The casing guides 8.5 m³/h of pool water with debris through the turbine of a suction pool cleaner. Take the rotor's axis and middle plane as datum. The rotor is 90 mm across and 42 mm wide; its bearing on the gear side, 21 × 5 mm, lies 22 to 27 mm from the middle. The opposite side is closed by a lid with six 2.9 mm screws on a 56 mm radius, and the gear housing is screwed on 27 mm from the middle. A removable nozzle, 33.6 × 48.6 mm with a 26 mm bore, enters from below, its bore 31 mm ahead of the axis. The hose's swivel, with a 45 mm flange, seats 114 mm above the axis and 26 mm behind it, under a nut with a left-hand 50 × 2 thread. The hose pulls sideways with 100 N, 166 mm above the axis; the cover can support the neck at 104 mm. The chassis floor is 75.3 mm below, with screws 68 mm ahead and 40 mm behind. A suction tube of 4 mm bore also ends here, and so does a 3 mm light pipe, under the cover's lens, 72.5 mm above the axis and 71.5 mm ahead of it. 20,000 a year.

Drum, outlet, inlet well and feet in one piece leave only one joint that needs a gasket, the lid's, and a mould pays for that shape at this volume. ABS keeps its size well enough for the bearing and the thread. The mould parts through outlet and well, and slides draw their cores.

The drum leaves 2 to 2.5 mm round the rotor, with walls of about 3 mm. The bearing's seat is 21.2 mm across, because a soft outer ring should slip in.

The outlet narrows to no less than 31 mm, so what passes the 26 mm inlet gets out. A ring of 50.2 mm on the neck meets the cover's collar. The pull acts 62 mm above it: 6.2 N m on a section of 2,377 mm³ gives 2.6 MPa.

Two feet on a common web stand on the floor. A barb at the outlet takes the suction tube, and a ribbed mast grips the light pipe.

CAD program (CadQuery, mm):

```python
"""Turbine casing. Its origin lies on the rotor's axis, in the middle plane: z runs along the axis toward the gears, x to the rear and y up.
Places (y, z) and heights over the floor are the robot's: y from the front axle to the rear, z up from the pool's floor. The rotor's axis lies there at TURBINE."""

import math
import cadquery as cq


def polar(radius, angle, centre=(0, 0)):
    return centre[0] + radius * math.cos(math.radians(angle)), centre[1] + radius * math.sin(math.radians(angle))


def heading(a, b):
    return math.degrees(math.atan2(b[1] - a[1], b[0] - a[0]))


WALL, DRAFT, LOW_DRAFT = 2.5, 1, 0.6
MID, SMALL = 3.5, 2.9  # thread-forming screws, A4
PILOT = 0.82
BOSS = {MID: 8, SMALL: 7}
PLAY = 0.2
TUB_WALL = 2.7
FLOOR_Z = 22
FLOOR_TOP = FLOOR_Z + TUB_WALL
TURBINE = (112, 100)
CASE_R, CASE_HALF, CASE_WALL, CASE_SCREW_R, CASE_SINK, CASE_SCREWS = 47, 22, 3.2, 56, 6, (10, 105, 150, 185, 275, 318)
GASKET_GAP = 1.6
ROTOR_BEARING = (12, 21, 5)  # 6801; its inner ring is lightly pressed on the rotor, and its outer ring slips into its seat
INLET_Y = 81
THROAT_D = 26
HATCH_R = 17
HATCH_L = 15
HATCH_TOP = 59
MAST_Z, MAST_D, MAST_RIB = (160, 172.5), 7.5, 4  # a mast on the casing holds the light pipe's end under the lens
CASE_LEGS, LEG_H = (44, 152), 14
TAP_Z, BARB_D, BARB_BORE, BARB_L = 174, 5, 3, 10  # for 4 mm silicone tube
SPIGOT_Y = 138
SPIGOT_BORE = 33
NECK_D, NECK_PITCH, NECK_Z, NECK_THREAD_Z = 50, 2, 204, 212  # a moulded thread 50 x 2, left-handed: the robot turns clockwise, so that the hose's drag tightens the nut
THREAD_DEEP = 0.9
THREAD_FOOT = 1.8
THREAD_TIP = 0.5
NUT_Z = 206
NUT_TOP = 221.5
FLANGE_D = 45
SWIVEL_SEAT_Z = 214.2
NECK_TOP, NECK_RING_Z = NUT_TOP - WALL, 202.7
BOX_X = 27
FIBRE_D = 3
LENS_ROD_Y = 40.5


def rel(point):
    """A place (y, z), taken from the turbine's axis."""
    return point[0] - TURBINE[0], point[1] - TURBINE[1]


def lying(x=0, y=0):
    """The workplane for the profile (radius, z) of a round feature that lies along the turbine's axis."""
    return cq.Workplane("XZ", origin=(x, y, 0))


def stands(y):
    """The workplane for the profile (radius, height over the floor) of an upright round feature."""
    return cq.Workplane("XY", origin=(*rel((y, 0)), 0))


def turned(plane, *points):
    """A body of revolution about the workplane's y axis."""
    return plane.polyline(points).close().revolve(360, (0, 0, 0), (0, 1, 0))


def boss(plane, d, root, tip, draft=DRAFT, lead=0):
    """A round boss, d across at root, that narrows by its draft toward tip; lead: a chamfer there."""
    r, way = d / 2 - abs(tip - root) * math.tan(math.radians(draft)), math.copysign(lead, tip - root)
    return turned(plane, (0, root), (d / 2, root), *([(r, tip - way), (r - lead, tip)] if lead else [(r, tip)]), (0, tip))


def bore(plane, d, mouth, floor, draft=0, lead=0):
    """A cored hole, d across at mouth, that narrows by its draft toward floor; lead: a chamfer at the mouth."""
    r, way = d / 2 - abs(floor - mouth) * math.tan(math.radians(draft)), math.copysign(lead, floor - mouth)
    return turned(plane, (0, mouth), *([(d / 2 + lead, mouth), (d / 2, mouth + way)] if lead else [(d / 2, mouth)]), (r, floor), (0, floor))


def pilot(plane, screw, mouth, floor):
    """The hole in which a screw forms its thread."""
    return bore(plane, PILOT * screw, mouth, floor, LOW_DRAFT, 0.4)


def bar(a, b, width):
    """The outline of a straight rib from a to b."""
    way = heading(a, b)
    points = [polar(width / 2, way + turn, end) for end, turn in ((a, 90), (a, -90), (b, -90), (b, 90))]
    return cq.Workplane("XY").polyline(points).close()


def thread(root, start, turns):
    """A moulded left-hand thread that stands out from the radius root of the neck. It starts at the back, at the height start."""
    sunk, tip = root - 0.3, root + THREAD_DEEP
    section = [(sunk, -THREAD_FOOT / 2), (tip, -THREAD_TIP / 2), (tip, THREAD_TIP / 2), (sunk, THREAD_FOOT / 2)]
    helix = cq.Wire.makeHelix(NECK_PITCH, NECK_PITCH / 2, root, lefthand=True)
    half_turn = cq.Workplane("XZ").polyline(section).close().sweep(helix, isFrenet=True)
    neck = cq.Location(cq.Plane.named("ZX", (*rel((SPIGOT_Y, 0)), 0)))
    return half_turn.newObject([
        half_turn.val().moved(neck * cq.Location((0, 0, start + k * NECK_PITCH / 2), (0, 0, 1), 90 + 180 * k))
        for k in range(2 * turns)
    ])


def hatch_plan(z, grow=0):
    """The outline, at the height z, of the well in which the nozzle sits."""
    r = HATCH_R + grow
    return (
        cq.Workplane("ZX", origin=(*rel((INLET_Y, z)), 0))
        .moveTo(r, 0)
        .lineTo(r, HATCH_L)
        .threePointArc((0, HATCH_L + r), (-r, HATCH_L))
        .lineTo(-r, 0)
        .threePointArc((0, -r), (r, 0))
        .close()
    )


BEARING_END = CASE_HALF + ROTOR_BEARING[2]
SEAT_END, SEAT_D = BOX_X + WALL - 0.5, ROTOR_BEARING[1] + 2 * WALL


def bearing_seat():
    """The casing's seat has a narrow gap round the journal."""
    return (
        bore(lying(), ROTOR_BEARING[1] + PLAY, CASE_HALF, BEARING_END, 0.55, 0.4)
        .union(bore(lying(), ROTOR_BEARING[1] - 3, BEARING_END, BEARING_END + 0.7, 3))
        .union(bore(lying(), ROTOR_BEARING[0] + 1, BEARING_END, BEARING_END + 2))
    )


def case_room():
    return boss(lying(), 2 * CASE_R + 1, -CASE_HALF, CASE_HALF, LOW_DRAFT)


def outlet_bore():
    return turned(
        stands(SPIGOT_Y),
        (0, TURBINE[1] + 16),
        (SPIGOT_BORE / 2 - 0.8, TURBINE[1] + 16),
        (SPIGOT_BORE / 2 + 0.2, NECK_Z),
        (SPIGOT_BORE / 2 + 2.6, SWIVEL_SEAT_Z - 2),
        (SPIGOT_BORE / 2 + 2.7, SWIVEL_SEAT_Z),
        (FLANGE_D / 2 + 0.2, SWIVEL_SEAT_Z),
        (FLANGE_D / 2 + 0.3, NECK_TOP),
        (0, NECK_TOP),
    )


def inlet_bore():
    """The nozzle's well, and the throat that goes on from it."""
    narrowed = (HATCH_TOP - FLOOR_Z) * math.tan(math.radians(LOW_DRAFT))
    return (
        hatch_plan(FLOOR_Z).extrude(HATCH_TOP - FLOOR_Z, taper=LOW_DRAFT)
        .union(hatch_plan(FLOOR_Z, 0.6).extrude(0.8, taper=45))
        .union(hatch_plan(HATCH_TOP, -narrowed).extrude(4, taper=45))
        .union(turned(stands(INLET_Y), (0, HATCH_TOP), (THROAT_D / 2 + 0.3, HATCH_TOP), (THROAT_D / 2, TURBINE[1] - 14), (0, TURBINE[1] - 14)))
    )


def mast_bore():
    """It narrows, and grips the light pipe, which is threaded down through it."""
    return bore(stands(LENS_ROD_Y), FIBRE_D + PLAY, MAST_Z[1], MAST_Z[0], 0.55, 0.5)


def legs(places, up_to):
    """Screw bosses that stand on the chassis' floor, on a web that reaches up to the body."""
    web = [(places[0], FLOOR_TOP + 3), (places[1], FLOOR_TOP + 3), (places[1], FLOOR_TOP + LEG_H), *up_to, (places[0], FLOOR_TOP + LEG_H)]
    stand = stands(0).polyline(web).close().extrude(WALL / 2, both=True)
    for y in places:
        stand = stand.union(turned(
            stands(y),
            (0, FLOOR_TOP),
            (BOSS[MID] / 2, FLOOR_TOP),
            (BOSS[MID] / 2, FLOOR_TOP + LEG_H - 2),
            (WALL / 2 - 0.1, FLOOR_TOP + LEG_H + 0.5),
            (0, FLOOR_TOP + LEG_H + 0.5),
        ))
    return stand


TAP_X = SPIGOT_BORE / 2 + WALL + BARB_L + 2

out, rim, root = CASE_R + CASE_WALL, -CASE_HALF + GASKET_GAP, NECK_D / 2 - THREAD_DEEP
casing = turned(lying(), (0, rim), (out, rim), (out + 0.3, 0), (out, CASE_HALF + WALL), (0, CASE_HALF + WALL))
casing = casing.union(boss(lying(), SEAT_D, CASE_HALF + WALL, SEAT_END, DRAFT, 0.5))

# the outlet, and the threaded neck for the nut
casing = casing.union(turned(
    stands(SPIGOT_Y),
    (0, TURBINE[1] + 16),
    (SPIGOT_BORE / 2 + WALL - 0.8, TURBINE[1] + 16),
    (SPIGOT_BORE / 2 + WALL + 0.2, NECK_Z),
    (SPIGOT_BORE / 2 + WALL + 1.8, NUT_Z + 3),
    (root, NECK_THREAD_Z - 1.2),
    (root, NECK_TOP),
    (0, NECK_TOP),
))
casing = casing.union(thread(root, NECK_THREAD_Z, 3))
ring, low, high = (NECK_D + PLAY) / 2, NECK_RING_Z, NECK_RING_Z + WALL  # this ring gives the hose's side pull to the cover's collar
casing = casing.union(turned(
    stands(SPIGOT_Y),
    (SPIGOT_BORE / 2, low - 0.5),
    (ring, low + 0.2),
    (ring, high - 0.8),
    (ring - 0.6, high - 0.2),
    (SPIGOT_BORE / 2, high + 0.5),
))

# the well for the nozzle
casing = casing.union(hatch_plan(FLOOR_Z, WALL).extrude(HATCH_TOP + 1 - FLOOR_Z))
casing = casing.union(hatch_plan(HATCH_TOP + 1, WALL).extrude(5, taper=45))
casing = casing.union(turned(
    stands(INLET_Y),
    (0, HATCH_TOP),
    (THROAT_D / 2 + WALL + 0.3, HATCH_TOP),
    (THROAT_D / 2 + WALL, TURBINE[1] - 14),
    (0, TURBINE[1] - 14),
))

# the mast: a socket on a web, with a rib to each side
casing = casing.union(boss(stands(LENS_ROD_Y), MAST_D, *MAST_Z, 0))
head, foot = rel((LENS_ROD_Y + 2, sum(MAST_Z) / 2)), polar(CASE_R + 1, 128)
casing = casing.union(
    cq.Workplane("XY")
    .polyline([(head[0], head[1] - 5), polar(CASE_R + 1, 140), polar(CASE_R + 1, 116), (head[0], head[1] + 5)])
    .close()
    .extrude(WALL / 2, both=True)
)
rib = bar(head, foot, 2).extrude(MAST_RIB, taper=DRAFT)
casing = casing.union(rib).union(rib.mirror("XY"))

casing = casing.union(legs(CASE_LEGS, [polar(CASE_R, -15, TURBINE), polar(CASE_R, 185, TURBINE)]))

for angle in CASE_SCREWS:
    place = polar(CASE_SCREW_R, angle)
    tie = polar(out - 1, angle), polar(CASE_SCREW_R - 1.5, angle), WALL + 0.3
    casing = (
        casing
        .union(bar(*tie).extrude(-rim, taper=0.55).mirror("XY"))
        .union(bar(*tie).extrude(CASE_HALF + WALL, taper=0.55))
        .union(boss(lying(*place), BOSS[SMALL], 0, -CASE_HALF, LOW_DRAFT))
        .union(boss(lying(*place), BOSS[SMALL], 0, BOX_X, LOW_DRAFT))
        .cut(pilot(lying(*place), SMALL, -CASE_HALF, -1))
        .cut(bore(lying(*place), SMALL + 0.6, BOX_X, BOX_X - CASE_SINK, DRAFT))
        .cut(pilot(lying(*place), SMALL, BOX_X - CASE_SINK, 1))
    )

# the tap for the pilot tube
tap = rel((SPIGOT_Y, TAP_Z))
casing = casing.union(boss(lying(*tap), BARB_D + 0.4, -SPIGOT_BORE / 2 + 1, -TAP_X, 1.5, 0.4))
casing = casing.cut(bore(lying(*tap), BARB_BORE, -TAP_X, -SPIGOT_BORE / 2 + 2, 0.5))

casing = casing.cut(case_room()).cut(bearing_seat()).cut(outlet_bore()).cut(inlet_bore()).cut(mast_bore())
for y in CASE_LEGS:
    casing = casing.cut(pilot(stands(y), MID, FLOOR_TOP, FLOOR_TOP + LEG_H - 2))

result = casing
```
